The sawn end of a hollow aluminium beam, 60 mm wide and 150 mm high, stands at head height on a moulding press robot and must be closed against dust and fingers. Two M5 threads, 12 mm deep, lie in the beam's middle web, 13 mm to each side of the centre at half height. Nothing pushes on the cover apart from an occasional knock, and 300 a year are wanted.

A flat cover is enough, laser-cut from DC01 with no bends. It has the beam's full outline, 60 x 150 mm, so it hides the sawn edges as well as the hollow chambers. The corners have a 2 mm radius.

Only two screws hold it, both at half height, so 70 mm of plate stands free above and below them. At 3 mm it stays flat there and takes a knock; thinner sheet would bend away from the beam more easily.

The holes are 5.5 mm, which lets the plate be lined up with the beam by eye before the screws are tightened.

It is small enough for the deburring drum, which rounds the laser's edges, and is then powder-coated.

The part in CadQuery (millimetres):

```python
"""Crosswise end plate."""

import cadquery as cq


def grid(us, vs):
    return [(u, v) for u in us for v in vs]


def pair(apart, middle=0):
    return (middle - apart / 2, middle + apart / 2)


CLEAR = {3: 3.4, 4: 4.5, 5: 5.5, 6: 6.6, 8: 9, 10: 11}
END_PLATE_T = 3
CROSS_D = 60
CROSS_H = 150
CROSS_END_SCREWS = grid(pair(26), [0])


def make_crosswise_end_plate():
    return (
        cq.Workplane("YZ")
        .rect(CROSS_D, CROSS_H)
        .extrude(END_PLATE_T)
        .edges("|X")
        .fillet(2)
        .faces(">X")
        .workplane(origin=(0, 0, 0))
        .pushPoints(CROSS_END_SCREWS)
        .hole(CLEAR[5])
    )


result = make_crosswise_end_plate()
```
